When a 20 kg survey boat noses up to a quay at walking pace, its foam bow needs protection from knocks and scraping, at least 45 degrees to either side of straight ahead. The bow is a vertical face of 294 mm radius. Taking its lower corner at the stem as height zero, the face reaches up to 36 mm there. At 50 degrees to either side it runs from -41 to +13 mm. Above it the deck's edge is bevelled and must stay free. The part lives outdoors in sun and river water, from -5 to 45 °C, and 40 are made a year.

Scraping and light knocks call for something soft that stays soft in cold and sunlight, so I use EPDM rubber. A moulded profile would need a tool for only 40 strips a year. A strip laser-cut from 4 mm sheet and bent cold to the bow's radius does the job.

It spans 50 degrees to each side, 5 more than asked, which makes it about 513 mm long against the foam. It is 28 mm high. At the stem the face is only 36 mm high, so this leaves 2 mm below the bevel and about 6 mm above the lower corner. The top edge keeps that 2 mm all the way round. The strip therefore drops about 24 mm from stem to ends, and is cut to a curve in the flat. Its plain back gives the full area for bonding to the foam.

CAD program (FreeCAD, mm):

```python
"""Bow bumper. The stem is at x = 0, and the face's lower corner there, the brief's height zero, is at z = 234."""

import FreeCAD as App
import Part
from FreeCAD import Vector
from math import cos, radians, sin, sqrt

BOW_R = 294
DECK_X, DECK_Z, DECK_R = 760, 204, (3200, 4900)  # lowest point of the deck, and its rocker fore and aft
BEVEL_H = 25
BUMPER_ARC, BUMPER_T, BUMPER_H = 50, 4, 28


def polar(r, angle, z=0):
    return Vector(r * cos(radians(angle)), r * sin(radians(angle)), z)


def deck(x):
    r = DECK_R[1] if x > DECK_X else DECK_R[0]
    return DECK_Z + r - sqrt(r * r - (x - DECK_X) ** 2)


def bumper_top(angle):
    return deck(BOW_R * (1 - cos(radians(angle)))) - BEVEL_H - 2


sections = []
for angle in range(-BUMPER_ARC, BUMPER_ARC + 1, 5):
    top = bumper_top(angle)
    corners = [
        polar(BOW_R, 180 + angle, top - BUMPER_H),
        polar(BOW_R + BUMPER_T, 180 + angle, top - BUMPER_H),
        polar(BOW_R + BUMPER_T, 180 + angle, top),
        polar(BOW_R, 180 + angle, top),
    ]
    sections.append(Part.makePolygon([Vector(BOW_R, 0, 0) + p for p in corners + corners[:1]]))
bumper = Part.makeLoft(sections, True, False, False, 8)

result = bumper
Part.show(result)
```
